A hollow shaft carries a motor's turning through a robot's forearm to a gear in the wrist, while a second shaft runs inside it.

- Distances in mm from the front end; total length 636.
- 0 to 13: mitre gear, 28 bore, keyed and shrunk on.
- 13 to 16: spacer ring 30 × 35 × 3.
- 16 to 25 and 498 to 507: ball bearings 30 × 47 × 9. The front one locates the shaft; the rear one is fitted from behind and held by a circlip.
- 26 to 33 and 489 to 496: lip seals for a 32 shaft.
- 620 to 632: spur wheel, 28 bore, 70 pitch diameter, keyed and shrunk on, held by a circlip.
- Inside: a 14 mm shaft, steadied at mid-length by a bush of 18 outside; a 14 × 20 × 3 seal at the rear end.
- 9.6 N m at peak, 4,200 rpm. 200 a year.

Bright tube of 42CrMo4, 32 mm outside with an 18 mm bore, already fits the seals and the inner bush, so most of its length stays as bought. Only the ends are turned, and the seats ground between centres. The seal tracks are ground to 31.9 mm, just enough to clean up the surface. At 7 m/s the lips want 55 HRC, and the tube has some 30, so both tracks are induction-hardened 1 mm deep, and the tube is straightened, before they are ground. A sharp shoulder at 498 would cut both lips as the shaft goes in from the front. Its edge is rounded by 0.3 mm, which still leaves the rear bearing a face 0.35 mm wide to sit against, and a thin tapered sleeve covers it while it passes them.

From the 32 mm middle the diameters step down toward both ends, to 30 for the bearings and 28 for the gears, so each piece slides over the smaller seats to its own. Behind the rear bearing the shaft is relieved to 29.4 mm.

The torque is small; bending behind the rear bearing matters more. The wheel's 293 N, 119 mm out, gives 18 MPa at the circlip groove. Between its bearings the bare tube would whirl near 19,000 rpm, over four times its speed. Shallow 4 mm keys spare the thin wall.

CAD program (build123d, mm):

```python
"""Outer shaft. z runs from front to rear; its zero is the apex of the mitre gears, 49 mm ahead of the shaft's front end."""

import math
from dataclasses import dataclass, replace
from build123d import *

R18, R14, R38, G1 = 9.73, 13.16, 16.66, 33.25  # pipe threads R1/8, R1/4, R3/8, G1
PITCH = {3: 0.5, 4: 0.7, 5: 0.8, 6: 1, 8: 1.25, 10: 1.5, 12: 1.75, 16: 2, 20: 2.5, R18: 0.907, R14: 1.337, R38: 1.337, G1: 2.309}
TAP_DRILL = {3: 2.5, 4: 3.3, 5: 4.2, 6: 5, 8: 6.8, 10: 8.5, 12: 10.2, 16: 14, 20: 17.5, R18: 8.8, R14: 11.8, R38: 15.25, G1: 31}
CLEARANCE = {3: 3.4, 4: 4.5, 5: 5.5, 6: 6.6, 8: 9, 10: 11, 12: 13.5, 16: 17.5, 20: 22}
COUNTERBORE = {4: 8, 5: 10, 6: 11, 8: 15, 10: 18, 12: 20, 16: 26, 20: 36}
LEAD = 0.5  # lead-in chamfer of seats, spigots and shaft ends
PRESS = 0.01
SNUG = 0.01
KEY_DEPTHS = {4: (2.5, 1.8), 5: (3, 2.3), 6: (3.5, 2.8)}  # DIN 6885, by the key's width: in the shaft, in the hub
CENTRE = [(0, 0)]


def face(way, x=0, y=0, z=0):
    """The plane through a point that looks along a named axis."""
    out = Vector(*(float(way[1] == axis) for axis in "XYZ")) * (1 if way[0] == "+" else -1)
    return Plane((x, y, z), (0, 1, 0) if way[1] == "X" else (1, 0, 0), out)


def row(count, pitch, middle=0):
    return [middle + pitch * (k - (count - 1) / 2) for k in range(count)]


def oblong(u0, u1, v0, v1, radius=0):
    return [(u0, v0, radius), (u1, v0, radius), (u1, v1, radius), (u0, v1, radius)]


@dataclass
class Holes:
    """Round cuts down from a mouth. kind: through, tap, ream, flat (a flat floor) or seat (a finished bore)."""
    mouth: Plane
    spots: list
    d: float
    depth: float
    kind: str = "through"
    thread: float = 0  # tapped depth; the whole depth in a through hole
    core: float = 0  # diameter that is open already
    lead: float = 0
    slope: int = 45  # of the lead-in, from the axis
    fine: float = 0  # pitch, where it isn't the usual one

    @property
    def pitch(self):
        return self.fine or PITCH[self.d]

    @property
    def tap_drill(self):
        return self.d - self.fine if self.fine else TAP_DRILL[self.d]

    def at(self, place):
        return replace(self, mouth=Plane(place * self.mouth.location))

    @property
    def facing(self):
        """The same holes in the piece that lies on the mouth."""
        return replace(self, mouth=Plane(self.mouth.origin, self.mouth.x_dir, -self.mouth.z_dir), spots=[(u, -v) for u, v in self.spots])

    def places(self, frame=Location()):
        return [frame * self.mouth.location * Pos(u, v) for u, v in self.spots]


@dataclass
class Flat:
    """A milled floor with a rounded outline, and the height of metal over it."""
    floor: Plane
    corners: list
    depth: float


@dataclass
class Screws:
    """A pattern of screws; the joint face looks toward their heads.
    All are of grade 12.9 and are set by torque in medium thread locker, which also seals those that reach a grease room.
    On or in aluminium they get less: M4 2, M5 4, M6 7 and M8 24 N m. An M8 then pulls 17 kN, which is 150 MPa under its washer."""
    joint: Plane
    spots: list
    size: int
    length: int
    grip: float
    sunk: float = 0  # depth of the counterbores
    wall: float = 0  # thickness, where the thread goes right through
    washer: float = 0

    def at(self, place):
        return replace(self, joint=Plane(place * self.joint.location))

    def places(self, *frames):
        return [place * Pos(Z=self.washer) for frame in frames or [Location()] for place in self.clear.places(frame)]

    @property
    def clear(self):
        return Holes(self.joint.offset(self.grip), self.spots, CLEARANCE[self.size], self.grip)

    @property
    def sinks(self):
        return Holes(self.joint.offset(self.grip + self.sunk), self.spots, COUNTERBORE[self.size], self.sunk, "flat")

    @property
    def tapped(self):
        thread = self.wall or self.length - self.grip - self.washer + 2 * PITCH[self.size]
        return Holes(self.joint, self.spots, self.size, self.wall or thread + 2 * PITCH[self.size], "tap", thread)


@dataclass
class Turned:
    """A round piece along z from its start: runs of (diameter, end) outside and inside."""
    start: float
    outside: list
    inside: list = ()

    @property
    def end(self):
        return self.outside[-1][1]

    def line(self, way):
        """(diameter, z) along the outside (1) or the bore (-1), with a lead-in at the ends and at steps over 1 mm high."""
        runs, points, z = self.outside if way > 0 else self.inside, [], self.start
        for k, (d, end) in enumerate(runs):
            steps = [way * (d - runs[i][0]) / 2 if 0 <= i < len(runs) else math.inf for i in (k - 1, k + 1)]
            first, last = (step > 2 * LEAD for step in steps)
            points += [(d - way * 2 * LEAD, z), (d, z + LEAD)] if first else [(d, z)]
            points += [(d, end - LEAD), (d - way * 2 * LEAD, end)] if last else [(d, end)]
            z = end
        return points or [(0, self.start), (0, self.end)]


@dataclass
class Key:
    """A parallel key on the +x side of a shaft along z."""
    shaft: float
    start: float
    width: int = 4
    length: int = 10

    @property
    def corners(self):
        return oblong(*row(2, self.width), 0, self.length, self.width / 2)

    @property
    def seat(self):
        depth = KEY_DEPTHS[self.width][0]
        return Flat(face("+X", self.shaft / 2 - depth, 0, self.start), self.corners, depth + 0.1)

    def way(self, start, end):
        """Width, reach from the axis, start and end of the keyway in the hub."""
        return self.width, self.shaft / 2 + KEY_DEPTHS[self.width][1], start, end

    def on(self, shaft):
        return shaft * self.seat.floor.location


@dataclass
class Mitre:
    """A spiral mitre gear of 35 degrees; its apex is the origin and its back lies toward +z. The flanks are ground after hardening,
    to grade 6 of ISO 17485, which is good for 40 m/s. Each gear is shimmed to its measured mounting distance, for 0.15 mm of backlash."""
    module: float
    count: int
    width: float
    back: float
    hub: float
    end: float
    bore: float
    hand: int = 1  # its mate has the other
    seats: tuple = ()  # runs of (diameter, end) in front of the bore

    ADDENDUM, DEDENDUM, SPIRAL = 0.85, 1.12, math.radians(35)

    @property
    def cone(self):
        return self.module * self.count / math.sqrt(2)

    def angle(self, height):
        """The cone's angle at so many modules over the pitch line."""
        return math.pi / 4 + math.atan(height * self.module / self.cone)

    def corner(self, distance, height):
        reach = distance / math.cos(self.angle(height) - math.pi / 4)
        return 2 * reach * math.sin(self.angle(height)), reach * math.cos(self.angle(height))

    @property
    def front(self):
        return self.corner(self.cone - self.width, -1.45)[1]

    @property
    def blank(self):
        toe, heel = self.cone - self.width, self.corner(self.cone, self.ADDENDUM)
        return [self.corner(toe, -1.45), self.corner(toe, self.ADDENDUM), heel, (heel[0] - 2 * (self.back - heel[1]), self.back),
                (self.hub, self.back), (self.hub, self.end - LEAD), (self.hub - 2 * LEAD, self.end)]

    @property
    def bores(self):
        return Turned(self.front, [(self.hub, self.end)], [*self.seats, (self.bore, self.end)])

    @property
    def end_screw(self):
        """It clamps a gear that slides on; the shaft ends a little inside the bore."""
        start = math.ceil(self.front)
        return Screws(face("-Z", z=start), CENTRE, 5, 20, start - self.front + END_WASHER[2])

    def twist(self, ratio):
        """How far a tooth winds round the axis while its distance from the apex grows by this ratio."""
        return self.hand * math.sqrt(2) * math.tan(self.SPIRAL) * math.log(ratio)

    def gap(self, distance):
        """A tooth gap square to the pitch line: a spherical involute, the round root and the other involute. At mid-face it lies on +x."""
        base = math.asin(math.sin(math.pi / 4) * math.cos(math.atan(math.tan(math.radians(20)) / math.cos(self.SPIRAL))))

        def unrolled(angle):
            arc = math.acos(math.cos(angle) / math.cos(base))
            return arc / math.sin(base) - math.atan(math.tan(arc) / math.sin(base))

        def point(height, side):
            angle, reach = self.angle(height), 1
            half = side and side * ((math.pi / 2 + 0.025) / self.count - unrolled(math.pi / 4) + unrolled(angle))
            for _ in range(3):
                ray = Vector(math.sin(angle), 0, math.cos(angle)).rotate(Axis.Z, math.degrees(half + self.twist(reach)))
                reach = math.sqrt(2) / (ray.X + ray.Z)
            return (ray * reach * distance).rotate(Axis.Z, math.degrees(self.twist(distance / (self.cone - self.width / 2))))

        left, right = ([point(height, side) for height in (1, 0, -0.95)] for side in (1, -1))
        return [Edge.make_three_point_arc(*points) for points in (left, (left[2], point(-self.DEDENDUM, 0), right[2]), right[::-1])]


FLOAT = 1  # room beside the outer ring of a bearing that doesn't locate its shaft
CIRCLIPS = {20: (19, 1.2, 2.6), 28: (26.6, 1.5, 3.2), 30: (28.6, 1.5, 3.5), 70: (67, 2.5, 6.6)}  # DIN 471: groove, thickness, width of the back
SHIM = (12.1, 16, 1.5)
THRUST_RING = (30.1, 35, 3)
END_WASHER = (5.5, 22, 4)
SMALL_MITRE = Mitre(3, 17, 10, 30, 27, 35, 15 - SNUG)
CROSS_MITRE = replace(SMALL_MITRE, hand=-1)
INNER_MITRE = replace(CROSS_MITRE, hub=22, end=33, bore=12)
INNER_BEARING = INNER_MITRE.end + 2 * SHIM[2]  # it locates the inner shaft, between a shoulder and a circlip in the driving mitre gear
DRIVEN_MITRE = Mitre(3, 26, 13, 44, SMALL_MITRE.hub, 50, 15)
DRIVING_MITRE = replace(DRIVEN_MITRE, hub=42, end=62, bore=28 - SNUG, hand=-1, seats=((28, INNER_BEARING + 8), (24, INNER_BEARING + 10)))
DRIVING_RELIEF = 32.6, INNER_BEARING + 10, INNER_BEARING + 14  # the keyway runs out here, behind the shoulder
OUTER_BEARINGS = DRIVING_MITRE.end + THRUST_RING[2], 547
SHAFT_SEAL, TUBE_SEAL = (32, 42, 7), (14, 20, 3)  # two keep the forearm dry; the small one, between the shafts, parts the wrist's grease from the spur wheel's
SEAL_FLOORS = OUTER_BEARINGS[0] + 10 + SHAFT_SEAL[2], OUTER_BEARINGS[1] - FLOAT - 1 - SHAFT_SEAL[2]
SEAL_TRACK, REAR_CIRCLIP = SHAFT_SEAL[0] - 0.1, OUTER_BEARINGS[1] + 9  # the tracks are induction-hardened to 55 HRC, 1 mm deep, then ground
LIP_EDGE = 0.3  # rounds the rear track's shoulder, which passes both seal lips
OUTER_WHEEL = 669
OUTER_END = 685
OUTER_SHAFT = Turned(DRIVING_RELIEF[2] - 1,
                     [(28 + SNUG, DRIVING_MITRE.end), (30 + PRESS, OUTER_BEARINGS[0] + 9), (SEAL_TRACK, SEAL_FLOORS[0] + 4), (32, SEAL_FLOORS[1] - 4),
                      (SEAL_TRACK, OUTER_BEARINGS[1]), (30 + PRESS, REAR_CIRCLIP + 4), (29.4, OUTER_WHEEL), (28 + SNUG, OUTER_END)],
                     [(18, OUTER_END - TUBE_SEAL[2] - LEAD), (TUBE_SEAL[1], OUTER_END)])
OUTER_KEYS = [Key(28, DRIVING_RELIEF[2] + 1), Key(28, OUTER_WHEEL + 1)]
OUTER_CIRCLIP = OUTER_WHEEL + 12


def path_of(corners):
    """Round a polygon of (u, v) or (u, v, radius): each point, with the radius of the arc that ends there (+ turns left)."""
    path = []
    for before, corner, after in zip(corners[-1:] + corners[:-1], corners, corners[1:] + corners[:1]):
        here, radius = Vector(corner[:2]), corner[2] if len(corner) > 2 else 0
        back, ahead = ((Vector(other[:2]) - here).normalized() for other in (before, after))
        reach = radius / math.tan(math.radians(back.get_angle(ahead)) / 2)
        path.append((here + back * reach, 0))
        if radius:
            path.append((here + ahead * reach, math.copysign(radius, ahead.cross(back).Z)))
    return [(point, radius) for (last, _), (point, radius) in zip(path[-1:] + path[:-1], path) if (point - last).length > 1e-6]


def outline(corners, plane=Plane.XY):
    """The sketch of a rounded polygon."""
    path, edges = path_of(corners), []
    for (a, _), (b, radius) in zip(path[-1:] + path[:-1], path):
        if radius:
            chord = b - a
            bulge = math.copysign(abs(radius) - math.sqrt(max(radius ** 2 - chord.length ** 2 / 4, 0)), radius)
            edges.append(Edge.make_three_point_arc(a, (a + b) / 2 + Vector(chord.Y, -chord.X).normalized() * bulge, b))
        else:
            edges.append(Edge.make_line(a, b))
    return plane * Face(Wire(edges))


def prism(corners, plane, height, mode=Mode.ADD):
    extrude(outline(corners, plane), height, dir=plane.z_dir, mode=mode)


def spun(points, plane=Plane.XY):
    """The solid of a half section of (diameter, height) or (diameter, height, radius) about a plane's normal."""
    half = outline([(d / 2, *rest) for d, *rest in points], Plane(plane.origin, plane.x_dir, -plane.y_dir))
    return Solid.revolve(half, 360, Axis(plane.origin, plane.z_dir))


def turn(points, plane=Plane.XY, mode=Mode.ADD):
    add(spun(points, plane), mode=mode)


def turn_steps(blank):
    turn(blank.line(1) + blank.line(-1)[::-1])


def band(bore, d, start, end, plane=Plane.XY, mode=Mode.ADD):
    turn([(bore, start), (d, start), (d, end), (bore, end)], plane, mode)


def hole_section(holes):
    d, depth = holes.d, holes.depth
    if holes.kind == "ream" or holes.kind == "tap" and holes.thread < depth:
        pilot, full, depth = (holes.tap_drill, holes.thread, depth) if holes.kind == "tap" else (d - 0.2, depth, depth + 1)
        return [(0, 0), (d, 0), (d, -full), (pilot, -full), (pilot, -depth), (0, -depth - pilot / 2 * math.tan(math.radians(20)))]
    mouth = [(d + 2 * holes.lead, 0), (d, -holes.lead / math.tan(math.radians(holes.slope)))] if holes.lead else [(d, 0)]
    return [(0, 0), *mouth, (d, -depth), (0, -depth)]


def cut(*features):
    """Takes machined features out of the piece being built."""
    for feature in features:
        if isinstance(feature, Flat):
            prism(feature.corners, feature.floor, feature.depth, Mode.SUBTRACT)
        else:
            add([spun(hole_section(feature), Plane(place)) for place in feature.places()], mode=Mode.SUBTRACT)


def circlip_groove(d, start):
    """Diameter, start and end."""
    return CIRCLIPS[d][0], start, start + CIRCLIPS[d][1] + 0.1


def cut_circlip_groove(d, start):
    floor, start, end = circlip_groove(d, start)
    band(floor, d + 1, start, end, mode=Mode.SUBTRACT)


with BuildPart() as shaft:
    turn_steps(OUTER_SHAFT)
    shoulder = shaft.edges().filter_by(GeomType.CIRCLE).filter_by_position(Axis.Z, OUTER_BEARINGS[1] - 0.1, OUTER_BEARINGS[1] + 0.1)
    fillet(shoulder.sort_by(SortBy.RADIUS)[-1], LIP_EDGE)
    cut(*(key.seat for key in OUTER_KEYS))
    cut_circlip_groove(28, OUTER_CIRCLIP)
    cut_circlip_groove(30, REAR_CIRCLIP)

result = shaft.part
```
